- Raises a robot's column by 50 mm when a knob below is turned, and holds it there.
- Datum: top face of the fixed foot, z = 0, up positive.
- Foot: a 6.5 mm hole runs down to its underside at z -38.7.
- The weight stands on a 5 mm E-clip, 0.7 thick, resting on the foot's top.
- Knob: against the underside, with a bore 6.5 across and 11 deep; its M3 set screw is at z -44.7.
- Column: carries a bronze M6 x 1 nut, 12 long, whose lower end moves from z 3 to 53.
- An M6 lock nut, 7 high, sits on the screw with its lower face at z 78 and ends the lift.
- Load: 20 N of arm, and a hand leaning on it with 50 N.
- Must not run down by itself.
- Five a year.

Standing still under load comes from the thread. M6 x 1 climbs at about 3.4°, well under the 8.5° at which a friction of 0.15 lets go, so no brake is needed.

I turn it from 6.35 mm stainless bar and leave the stem at that size, which runs in the foot's 6.5 mm hole without a bush. A groove 5 mm across at the foot's top takes the clip. Its shoulder has 12 mm² of area, so 70 N press on it with only 6 MPa.

The thread runs 82 mm, from z 3 to z 85: from the nut's lowest place to the top of the lock nut. The stem ends 10.6 mm below the underside, just short of the knob's 11 mm bore, so the knob can close up to the foot.

A short sunk flat, 0.5 mm deep, takes the knob's set screw. The knob can't slip round, and the burr stays below the stem's surface.

CAD program (build123d, mm):

```python
"""Column screw. Z is up, but counted from the robot's own origin: the foot's top, z = 0 in the brief, is z = 122 here."""

from math import cos, radians, sin, tan
from build123d import *

COARSE = {1.6: 0.35, 2: 0.4, 2.5: 0.45, 3: 0.5, 4: 0.7, 5: 0.8, 6: 1}
SIDES = (-1, 1)
X, Y, Z = Vector(1, 0, 0), Vector(0, 1, 0), Vector(0, 0, 1)


def thread(at, way, d, length, pitch=None, male=False, through=False):
    """A thread from its mouth along way."""
    ends = [[round(v, 3) for v in p] for p in (Vector(at), Vector(at) + way * length)]
    return {"male": male, "d": d, "pitch": pitch or COARSE[d], "from": ends[0], "to": ends[1], "through": through}


def polar(r, angle, centre=(0, 0)):
    return centre[0] + r * cos(radians(angle)), centre[1] + r * sin(radians(angle))


REACH, SPAN = 77, 107  # remote centre to the front pivot; front to rear pivot
RISE, CRANK, LINK_GAP = 78, 21, 34
CHEEK, PLAY, PILOT = 2.5, 0.5, 0.9
FLANGE = 0.6
LAYER = PLAY + CHEEK + FLANGE
PIVOT_WASHER = 0.4
PILOTS = {-1: PILOT, 1: PILOT + PIVOT_WASHER}
PIVOT_SHANKS = (PILOTS[1] + LAYER, PILOTS[1] + 2 * LAYER)
PIVOT_THREAD = 3
MODULE = 0.3
BODY_R = 11.5
BODY_REAR_R = 17
PHI_REAR_X = 175
DOG_D = 8
SHAFT_R = 8.5
STOP_X = 163.5
STOP_SCREW = (4, 8)
DOG_SCREW_X = 103.5
DOG_CLAMP_X = 109.5
MOTOR_SCREW_X = 128
SEAT_X = 229
SEAT_ANGLE = 48
NECK_SCREW_X = 210
SEAT = Pos(SEAT_X, 0, 0) * Rot(0, -SEAT_ANGLE, 0)
SEAT_ENDS = (-26, 10)
SEAT_BOLT = (4, -5.5)
TONGUE_HW = 5
NECK_BOTTOM = SEAT_ENDS[0] * sin(radians(SEAT_ANGLE))
PSI_HW = 8.5
FRONT_HW = 24
CARRIER_HW = 9.5
TAIL_IN = PSI_HW + LAYER + PLAY
LINK_L = REACH + SPAN
BOARD_HOLES = (48.3, 166)
BOARD_SEATS = (8.7, 6.7)
STRUT_L = 70
NUT_TEETH = 50
PINION_TEETH = 40
PSI_DROP = MODULE * (NUT_TEETH + PINION_TEETH) / 2
PSI_BLOCK = (-4.5, 8, 5.5)
PSI_PLATE = 4
CAP_ENDS = (8, 17)
CAP_SCREWS = [(s * 6.7, -7.8) for s in SIDES]
BRACKET_HOLES = (7.3, 11.3)
CARRIER_X = (18.8, 33.5)
CARRIER_TOP = 128
STEP_HW = 8.7
CHANNEL = (5.5, 32.3, 34.3, 122.4)  # half width, floor, from, to
CHANNEL_RIB = (30.3, 104.5, 110.3)
SHAFT_X, SHAFT_Y = 12.6, 4.2
THETA_SHAFT = (SHAFT_X, SHAFT_Y)
Z_TEETH = 28
Z_MOTOR = (SHAFT_X + MODULE * Z_TEETH, -SHAFT_Y)
RAIL_Y = 7.4
RAIL_SCREWS = (39.5, 70, 99.5)
DOWEL_SEAT = 1.5
FOOT_SCREW = (18.5, 32)
HOUSING_TOP = 144
HOUSING_ROOM = 139.5
THETA_SEAT = 143
HEAD_HALF = 10
HEAD_SCREWS, AIR_TOP, AIR_Z, COUPLING_SCREW_Z = ((29.3, -6), (22.3, 6.2)), (29, 2.5), 138, 136.8
HOLDER_SCREW = (21.2, 118)
HOLDER_HW, HOLDER_STUD, PLATE_SCREW = 9.3, (3.8, 123), (21.8, 130.2)
BUMPER_SCREW_Z = 107.4
TRIP_SCREW = (21.1, 104)
HEAD_BOARD_AT = (29.8, 122.4)
HEAD_BOARD_HOLE = -8.5
RING_ENDS = (47.6, 52.6)
SPINDLE_TOP = 54.9
RING_PITCH = 0.35
TAPER_ENDS = (37, 42.3)
KEY_Z = 38.3
SLEEVE_R = 5.6
REST_Y = (-100, 78)
BACK_Y = 90
REST_SCREWS = [(x, 168) for x in (-70, 0, 70)]
LOCK_X = 81
LOCK_Z = 143.5
BAR_HW, BAR_Z, BAR_ENDS = 23, (83.3, 110.3), (-105.5, 102)
TENON_HW = 10
TENON_Z = sum(BAR_Z) / 2
TENON_BOLT_X = 6.5
TENON_BOLTS = [end - s * TENON_BOLT_X for s, end in zip(SIDES, BAR_ENDS)]
CHEEK_T = 6.35
CHEEK_SCREWS = (32, 75, 120)
ARM_AIR = (49, 86)
AIR_PORTS = [(s * 66, 112) for s in SIDES]
BACK_SCREWS = [(s * 72, z) for s in SIDES for z in (52, 80)]
COVER_SCREWS = [(s * 56, t * 27) for s in SIDES for t in SIDES]
RACK_W = 6
RACK_BOTTOM = 99.5
RACK_SCREWS = (-21, 21)
SPINDLE_D, SPINDLE_BORE, NUT_L, KNOB_FLAT, KNOB_FLAT_L = 6.35, 6.5, 12, 2.7, 4.4
X_KNOB = (36, 8)
Y_KNOB = (38, 17, 12.5)
Y_SCREW_ENDS = (-133.2, 84)
LEVER_R = 9.75
EAR_REACH = 13
EAR_ANGLES = (68, 170)
LEVER_SCREWS = [polar(EAR_REACH, angle) for angle in EAR_ANGLES]
ADAPTER_HL = 227
ADAPTER_W = 88.9
ADAPTER_H = 76.2
ADAPTER_Z = 17
ADAPTER_WALL = 4.76
END_T = 7
TABLE_PIN_X = 204
RAIL_Z = 46
RAIL_BOLTS = (-22, 22)
END_SCREW_X = 8
END_SCREWS = (-30, 30)
ADAPTER = Pos(0, BACK_Y + ADAPTER_W / 2, ADAPTER_Z + ADAPTER_H / 2)
COLUMN_Z = (122, 253)
TALL_LIFT = 50
COLUMN_ROOM = 150
FOOT_BOLT = (-116.8, 112.7)
HEAD_BOLTS = [(x, s * 23.8) for x in (-132.6, -110.4) for s in SIDES]
SHORT_Z = (56.4, 149.4)
WING_HW = 17
SHORT_RAILS = 17.5
SHORT_LIFT = 55
POST_X = (BAR_ENDS[1], 108)
ARM_NUT_Z = 67
ARM_GUIDE_H = 10
ARM_RAIL_X = POST_X[1] + ARM_GUIDE_H
ARM_RAIL_SCREWS = [SHORT_Z[0] + 12 + 20 * k for k in range(4)]
HORN_GAP = 25.6
HORN_BOLT = (107, 153)
COVER_HOLES = [(146.4, 108.5), (171.5, 111.5), (182.3, 135.5), (200.6, 135.5), (217.6, 135.5), (216.5, 107.6), (195, 90.6), (172.9, 73.2), (146.4, 63.8), (146.4, 86.3)]
WING_FLOOR = 13.5
SUPPLY_HOLES = (-20.5, 20.5)
SUPPLY = Pos(176.4, WING_FLOOR - 4, 94.9) * Rot(0, -37.5, 0) * Rot(90, 0, 0)
HEIGHT_SCREW_Z = 6
Y_KNOB_SCREW_Z = 5


def spot(frame, at):
    return (frame * Pos(Vector(at))).position


def pivot_taps(x, z, half_width, wall=None):
    return [thread((x, s * (half_width - PILOTS[s]), z), -s * Y, 2, wall - PILOTS[s] if wall else PIVOT_THREAD + 0.8, through=bool(wall)) for s in SIDES]


SEAT_BOLT_X, _, SEAT_BOLT_Z = spot(SEAT, (SEAT_BOLT[0], 0, SEAT_BOLT[1]))
THREADS = {
    "Adapter beam": [thread((x, -ADAPTER_W / 2, z - ADAPTER.position.Z), Y, 4, ADAPTER_WALL, through=True) for x, z in BACK_SCREWS],
    "Adapter end": [*[thread((END_T, y, RAIL_Z - ADAPTER.position.Z), -X, 6, 14) for y in RAIL_BOLTS],
                    thread((TABLE_PIN_X - ADAPTER_HL, 0, ADAPTER_WALL + 0.1 - ADAPTER_H / 2), Z, 6, 11, through=True),
                    *[thread((-END_SCREW_X, y, ADAPTER_WALL + 0.1 - ADAPTER_H / 2), Z, 4, 8) for y in END_SCREWS]],
    "Headrest": [*[thread((x, REST_Y[1], z), -Y, 4, 8.5) for x, z in REST_SCREWS], *[thread((s * (LOCK_X + x), REST_Y[0], LOCK_Z + z), Y, 2, 5) for s in SIDES for x, z in LEVER_SCREWS]],
    "Back plate": [thread((x, REST_Y[1], z), Y, 3, BACK_Y - REST_Y[1], through=True) for x, z in AIR_PORTS],
    "Side plate": [*[thread((0, REST_Y[1], z), -Y, 3, 9) for z in CHEEK_SCREWS], thread((CHEEK_T / 2, *ARM_AIR), -X, 3, CHEEK_T, through=True)],
    "Y stage": [thread((x, y, BAR_Z[0]), Z, 4, 9) for x, y in COVER_SCREWS],
    "X bar": [thread((x, RACK_W - BAR_HW, RACK_BOTTOM + 3), Y, 2, 5) for x in RACK_SCREWS],
    "Foot tongue": [thread((x, s * TENON_HW, z), -s * Y, d, 2 * TENON_HW, through=True) for s, d, (x, z) in ((-1, 6, FOOT_BOLT), (1, 5, (TENON_BOLTS[0], TENON_Z)))],
    "Arm post": [thread((TENON_BOLTS[1], TENON_HW, TENON_Z), -Y, 5, 2 * TENON_HW, through=True)],
    "Screw nut": [thread((0, 0, 0), Z, 6, NUT_L, through=True)],
    "Y screw": [thread((0, 0, Y_SCREW_ENDS[1]), -Z, 6, 34, male=True)],
    "Column screw": [thread((0, 0, COLUMN_ROOM + TALL_LIFT + 7), -Z, 6, TALL_LIFT + 32, male=True)],
    "Arm screw": [thread((0, 0, ARM_NUT_Z + NUT_L + SHORT_LIFT), -Z, 6, NUT_L + SHORT_LIFT + 1, male=True)],
    "Y knob": [thread((0, Y_KNOB[0] / 2, Y_KNOB_SCREW_Z), -Y, 3, (Y_KNOB[0] - SPINDLE_BORE) / 2 + 0.5, through=True)],
    "X knob": [thread((0, X_KNOB[0] / 2, X_KNOB[1] / 2), -Y, 3, X_KNOB[0] / 2 - 5.5, through=True)],
    "Height knob": [thread((0, 11, HEIGHT_SCREW_Z), -Y, 3, 8.3, through=True)],
    "Lever": [thread((0, -3.5, LEVER_R), -Z, 4, 6.4, through=True)],
    "Column": [thread((x, y, COLUMN_Z[1]), -Z, 3, 7) for x, y in HEAD_BOLTS],
    "Short arm": [*[thread((x, -WING_HW, z), Y, 1.6, 3.6) for x, z in COVER_HOLES], *[thread((HORN_BOLT[0], s * (HORN_GAP - 0.05), HORN_BOLT[1]), -s * Y, 3, 7.5) for s in SIDES],
                  *[thread(spot(SUPPLY, (x, 0, -4)), Y, 2, WING_HW - WING_FLOOR, through=True) for x in SUPPLY_HOLES],
                  *[thread((ARM_RAIL_X, s * SHORT_RAILS, z), X, 3, 6) for s in SIDES for z in ARM_RAIL_SCREWS]],
    "Neck": [thread((SEAT_BOLT_X, -TONGUE_HW, SEAT_BOLT_Z), Y, 5, 2 * TONGUE_HW, through=True), thread((NECK_SCREW_X, 0, NECK_BOTTOM), Z, 3, -NECK_BOTTOM - 5.7, through=True)],
    "Neck cone": [thread((PHI_REAR_X + 5, 0, 0), X, 14, 13, 1)],
    "Drive dog": [thread((DOG_CLAMP_X, 0, DOG_D / 2), -Z, 1.6, 2.8, through=True)],
    "Phi shaft": [thread((191, 0, 0), -X, 14, 9.2, 1, male=True), thread((MOTOR_SCREW_X, 0, SHAFT_R), -Z, 2, 2.1, through=True)],
    "Phi body": [*pivot_taps(REACH, 0, BODY_R), *pivot_taps(LINK_L, 0, BODY_REAR_R, 5.1), thread((DOG_SCREW_X, 0, -BODY_R), Z, 3, 7.8, through=True),
                 thread((STOP_X, 0, -14.5), Z, STOP_SCREW[0], 4.3, through=True)],
    "Front upright": [*pivot_taps(CRANK, RISE, FRONT_HW), *pivot_taps(CRANK, RISE - LINK_GAP, FRONT_HW)],
    "Upper link": [*[thread((x, 0, z), -Z, 2, z - 2.5, through=True) for x, z in zip(BOARD_HOLES, BOARD_SEATS)],
                   *[thread((LINK_L + x, s * (TAIL_IN + CHEEK), 0), -s * Y, 1.6, CHEEK, through=True) for x in BRACKET_HOLES for s in SIDES]],
    "Strut": [thread((STRUT_L, 0, 0), -X, 3, 8)],
    "Psi housing": [*pivot_taps(0, 0, PSI_HW, 4.8), thread((PSI_PLATE, 0, -PSI_DROP), X, 7, PSI_BLOCK[1] - PSI_PLATE, 0.5, through=True)],
    "Gear cap": [thread((CAP_ENDS[0], y, z), X, 1.6, 4.6) for y, z in CAP_SCREWS],
    "Carrier": [*pivot_taps(CRANK, RISE, CARRIER_HW, 4.3), *pivot_taps(CRANK, RISE - LINK_GAP, CARRIER_HW, 4.3), *[thread((CARRIER_X[0], s * RAIL_Y, z), X, 1.6, 3.5) for s in SIDES for z in RAIL_SCREWS],
                *[thread((x, y, CARRIER_TOP - DOWEL_SEAT), -Z, 2, 4.6) for x, y in HEAD_SCREWS], *[thread((x, s * CARRIER_HW, z), -s * Y, 1.6, CARRIER_HW - CHANNEL[0], through=True) for s in SIDES for x, z in (HOLDER_SCREW, TRIP_SCREW)],
                *[thread((HEAD_BOARD_AT[0], s * STEP_HW, HEAD_BOARD_AT[1] + HEAD_BOARD_HOLE), -s * Y, 1.6, STEP_HW - CHANNEL[0] + 0.2, through=True) for s in SIDES],
                thread((CARRIER_X[1], 0, BUMPER_SCREW_Z), -X, 1.6, CARRIER_X[1] - CHANNEL_RIB[0], through=True), thread((FOOT_SCREW[0], CARRIER_HW, FOOT_SCREW[1]), -Y, 1.6, 3.3)],
    "Bearing plate": [thread((PLATE_SCREW[0], s * HEAD_HALF, PLATE_SCREW[1]), -s * Y, 1.6, depth, through=True) for s, depth in ((-1, 1.5), (1, 3.1))],
    "Instrument holder": [thread((HOLDER_STUD[0], s * HOLDER_HW, HOLDER_STUD[1]), -s * Y, 1.6, 4, through=True) for s in SIDES],
    "Gear housing": [thread((*Z_MOTOR, HOUSING_TOP), -Z, 7, HOUSING_TOP - HOUSING_ROOM, 0.5, through=True), thread((*THETA_SHAFT, THETA_SEAT), -Z, 5, THETA_SEAT - HOUSING_ROOM, 0.5, through=True),
                     thread((*AIR_TOP, HOUSING_TOP), -Z, 3, 3.4), thread((32.5, AIR_TOP[1], AIR_Z), -X, 3, 3.2), *[thread((SHAFT_X, s * HEAD_HALF, COUPLING_SCREW_Z), -s * Y, 2, d, through=True) for s, d in ((1, 2.4), (-1, 2.6))]],
    "Shaft coupling": [thread((0, 2.75, COUPLING_SCREW_Z), -Y, 1.6, 5.5, through=True)],
    "Theta spindle": [thread((0, 0, 42.5), Z, 8, 1.8, RING_PITCH, male=True), thread((0, 0, SPINDLE_TOP), -Z, 8, 1.9, RING_PITCH, male=True)],
    "Spindle nut": [thread((0, 0, RING_ENDS[1] + FLANGE), Z, 8, SPINDLE_TOP - RING_ENDS[1] - FLANGE, RING_PITCH, through=True)],
    "Clamp sleeve": [thread((0, 0, TAPER_ENDS[1]), -Z, 8, 1.8, RING_PITCH, male=True), thread((SLEEVE_R, 0, KEY_Z), -X, 1.6, 3.2, through=True)],
    **{name: [thread((0, 0, -shank - PIVOT_THREAD), Z, 2, PIVOT_THREAD - 0.8, male=True)] for name, shank in zip(("Pivot screw", "Long pivot screw"), PIVOT_SHANKS)},
}
CUT = Mode.SUBTRACT


def outline(plane, corners):
    """A sketch through corners (u, v), or (u, v, radius) where the corner is rounded."""
    runs = []
    for before, corner, after in zip(corners[-1:] + corners[:-1], corners, corners[1:] + corners[:1]):
        p = Vector(*corner[:2])
        a, b = (Vector(*before[:2]) - p).normalized(), (Vector(*after[:2]) - p).normalized()
        half, r = radians(a.get_angle(b)) / 2, corner[2] if len(corner) > 2 else 0
        runs.append([p + a * (r / tan(half)), p + (a + b).normalized() * (r / sin(half) - r), p + b * (r / tan(half))] if r else [p])
    with BuildSketch(plane) as sketch:
        with BuildLine():
            for run, following in zip(runs, runs[1:] + runs[:1]):
                if len(run) == 3:
                    ThreePointArc(*run)
                if (run[-1] - following[0]).length > 1e-6:
                    Line(run[-1], following[0])
        make_face()
    return sketch.sketch


def block(x0, x1, y0, y1, z0, z1, mode=Mode.ADD):
    with Locations(((x0 + x1) / 2, (y0 + y1) / 2, (z0 + z1) / 2)):
        Box(abs(x1 - x0), abs(y1 - y0), abs(z1 - z0), mode=mode)


def turned(profile, axis=Axis.Z, mode=Mode.ADD):
    """Revolves (radius, length) corners."""
    revolve(outline(Plane.XZ if axis == Axis.Z else Plane((0, 0, 0), x_dir=Z, z_dir=Y), profile), axis, mode=mode)


name = "Column screw"
start = BAR_Z[0] - 10.6
flat = BAR_Z[0] - HEIGHT_SCREW_Z
groove = COLUMN_Z[0]

r, (t,) = SPINDLE_D / 2, THREADS[name]
end, run = t["from"][2], t["to"][2] - 1.5
with BuildPart() as p:
    turned([(0, start), (r - 0.4, start), (r, start + 0.4), (r, groove), (2.5, groove), (2.5, groove + 0.8), (r, groove + 0.8), (r, run), (3, run), (3, end - 0.6), (2.4, end), (0, end)])
    block(-r, r, KNOB_FLAT, r, flat - KNOB_FLAT_L / 2, flat + KNOB_FLAT_L / 2, CUT)

result = p.part
```
